We need a brace for the foot of a robot's lift column, where it meets the base plate at a right angle. Take the corner between the column's front face and the base's top as datum.

The base is 20 mm thick and can be reached from below. The column's wall here is only 8 mm thick, and open from behind between 4 and 550 mm up. With the arm stretched out, the lift tips the column forward with 88 N·m, shared between two braces.

Room is narrow. A sheet casing stands on one side, and a moving cable loop passes 17 mm away from it on the other. A shroud that travels up and down passes 70 mm in front of the column. The edge toward that shroud must not be sharp. Indoor clean air; 200 a year.

A thin column wall should be held over a good height, so this is a tall, plain block and not a small triangle: 62 mm deep, 193 high and 12 thick, milled from 6061 plate. It ends 8 mm short of the moving shroud, and set close to the casing it leaves about 5 mm to the cable loop.

All screws come from outside, through base and column, into M6 threads in the gusset's edges. In 12 mm of thickness, an M6 thread keeps 3 mm of metal on each side. The foot has two, 17 and 48 mm from the column. The back has three, at 42, 130 and 175 mm. As the column tips forward it presses on the gusset's back, so the pull comes at the foot. If the foot screw nearest the column alone took this gusset's half of the load, with the foot's front edge 45 mm away as the pivot, it would be pulled with 44 N·m / 0.045 m = 980 N, which is still little for M6.

One outer upright edge is rounded to 8 mm.

CAD program (FreeCAD, mm):

```python
"""Rear gusset. Braces the column's foot, beside the casing.

The column's front face lies at x = -152, and the base's top at z = 0. GUSSET_TOP and GUSSET_SCREWS_Z are heights over the base's underside, 20 lower.
"""

import FreeCAD as App
import Part
from FreeCAD import Vector

PITCH = {2.5: 0.45, 3: 0.5, 4: 0.7, 5: 0.8, 6: 1, 8: 1.25}  # ISO 261 coarse
BASE_T = 20
COL_FACE = -152
CAP_FRONT = -90
GUSSET_T = 12
GUSSET_TOP = 213
GUSSET_R = 8


def drilled(shape, spots, way, d, depth):
    for spot in spots:
        shape = shape.cut(Part.makeCylinder(d / 2, depth, spot, way))
    return shape


def tapped(shape, spots, way, m, depth):
    """A blind thread; the tap drill goes three pitches deeper."""
    shape = drilled(shape, spots, way, m, depth)
    return drilled(shape, spots, way, round(m - PITCH[m], 1), depth + 3 * PITCH[m])


GUSSET_BOLTS_X, GUSSET_SCREWS_Z = (-135, -104), (62, 150, 195)

gusset = Part.makeBox(CAP_FRONT - COL_FACE, GUSSET_T, GUSSET_TOP - BASE_T, Vector(COL_FACE, -GUSSET_T / 2, 0))
corner = [e for e in gusset.Edges
          if abs(e.CenterOfMass.x - CAP_FRONT) < 1e-3 and abs(e.CenterOfMass.y - GUSSET_T / 2) < 1e-3]
gusset = gusset.makeFillet(GUSSET_R, corner)
gusset = tapped(gusset, [Vector(x, 0, 0) for x in GUSSET_BOLTS_X], Vector(0, 0, 1), 6, 14)
gusset = tapped(gusset, [Vector(COL_FACE, 0, z - BASE_T) for z in GUSSET_SCREWS_Z], Vector(1, 0, 0), 6, 14)

result = gusset
Part.show(result)
```
